We need 200 toothed pulleys a year to drive the input of a hollow strain wave reducer in a sealed housing.

Datum: the reducer's input face, z = 0, with z pointing away from the reducer.
- The input ends in a 34 mm hub that reaches down to z = -5.6; the fixed reducer housing starts at z = -6.
- Six M3 threads in the face on a 27.5 mm circle.
- The 21 mm bore must stay open, for a sleeve passes through it.
- Belt: HTD 3M, 9 mm wide, 89 teeth, mid-plane at z = 0.25.
- Motor pulley: 36 teeth, flanged on both sides, 70.25 mm away. The motor must turn 4/3 times as fast as the input.
- The belt is put on from the +z side, together with the motor.
- 3000 rpm; 1.1 N m peak at the input.
- The housing leaves a slot 54 mm wide round the belt.

The ratio of 4/3 with 36 motor teeth gives 48 teeth and a 45.8 mm pitch diameter. Belt pull at peak torque is only 1.1 / 0.0229 = 48 N, so anodised 6061-T6 is enough. The blank is turned and its grooves are milled, which needs no special hob. Both edges of every groove are rounded to 0.3 mm at the outer diameter, as HTD 3M has them. Sharp edges would stand only 1.97 mm apart there and cut into the roots of the belt's teeth.

The belt's mid-plane almost coincides with the input's face, so the pulley is a cup that fits over the hub. Its 34 mm H7 seat is 5.3 mm deep and centres it. The skirt stops 0.7 mm above the fixed housing.

A 2.5 mm web lies on the input's face and takes the six screws. Above it a 35 mm recess takes most of their heads.

The toothed face is 9.5 mm for the 9 mm belt. There is a flange only on the reducer side, 49.2 mm across. The other side stays open so that the belt slides on, and the motor pulley's two flanges keep it in line.

CAD program (FreeCAD, mm):

```python
"""C pulley. Its z = 0 is the skirt's lower end, 5.3 mm below the input's face."""

from math import pi

import FreeCAD as App
import Part
from FreeCAD import Vector

CLEAR = {3: 3.4, 4: 4.5, 5: 5.5, 6: 6.6}
LEAD_IN = 0.5
C_GEAR = dict(bore=21, in_d=34, in_bolts=(13.75, 6, 0))
BELT_PITCH = 3
BELT_LAND = 0.38
C_TEETH = (48, 36, 89)
GROOVE_DEPTH, PULLEY_FACE, PULLEY_RIM, PULLEY_LIP, PULLEY_WEB, PULLEY_SKIRT = 1.28, 9.5, 0.8, 1.7, 2.5, 5.3
PULLEY_H = PULLEY_RIM + PULLEY_FACE
GROOVE_EDGE = 0.3  # radius of both edges of a groove, which spares the roots of the belt's teeth
Z = Vector(0, 0, 1)


def circle_of(pattern):
    """The places on a bolt circle (radius, number, first angle)."""
    radius, count, first = pattern
    return [App.Rotation(Z, first + k * 360 / count).multVec(Vector(radius, 0, 0)) for k in range(count)]


def seat(d, depth):
    """A bore with a lead-in."""
    r = d / 2
    points = [(0, 0), (r + LEAD_IN, 0), (r, LEAD_IN), (r, depth), (0, depth), (0, 0)]
    section = Part.Face(Part.makePolygon([Vector(x, 0, z) for x, z in points]))
    return section.revolve(Vector(0, 0, 0), Z, 360)


def pitch_radius(teeth):
    return teeth * BELT_PITCH / (2 * pi)


def tooth_groove():
    """HTD 3M, before its edges are rounded; its origin lies on the pulley's rim."""
    points = [(0.3, 1), (-GROOVE_DEPTH, 0.92), (-GROOVE_DEPTH, -0.92), (0.3, -1), (0.3, 1)]
    section = Part.Face(Part.makePolygon([Vector(x, y, 0) for x, y in points]))
    groove = section.extrude(Vector(0, 0, PULLEY_FACE))
    corners = [e for e in groove.Edges if e.BoundBox.ZLength > PULLEY_FACE / 2 and e.CenterOfMass.x < 0]
    return groove.makeFillet(0.88, corners)


def pulley_teeth(teeth):
    radius = pitch_radius(teeth) - BELT_LAND
    groove = tooth_groove().translated(Vector(radius, 0, 0))
    grooves = [groove.rotated(Vector(0, 0, 0), Z, k * 360 / teeth) for k in range(teeth)]
    wheel = Part.makeCylinder(radius, PULLEY_FACE).cut(grooves)
    upright = [e for e in wheel.Edges if e.BoundBox.ZLength > PULLEY_FACE / 2]
    edges = [e for e in upright if Vector(e.CenterOfMass.x, e.CenterOfMass.y, 0).Length > radius - 0.1]  # those on the rim
    return wheel.makeFillet(GROOVE_EDGE, edges)


teeth = C_TEETH[0]
gear = C_GEAR

pulley = Part.makeCylinder(pitch_radius(teeth) + PULLEY_LIP, PULLEY_RIM)
pulley = pulley.fuse(pulley_teeth(teeth).translated(Vector(0, 0, PULLEY_RIM))).removeSplitter()
pulley = pulley.cut(seat(gear["in_d"], PULLEY_SKIRT))  # centres on the reducer's input, H7
web_top = PULLEY_SKIRT + PULLEY_WEB
pulley = pulley.cut(Part.makeCylinder((gear["in_d"] + 1) / 2, PULLEY_H - web_top, Vector(0, 0, web_top)))
pulley = pulley.cut(Part.makeCylinder(gear["bore"] / 2, PULLEY_H))
pulley = pulley.cut([Part.makeCylinder(CLEAR[3] / 2, PULLEY_H, place) for place in circle_of(gear["in_bolts"])])

result = pulley.removeSplitter()
Part.show(result)
```
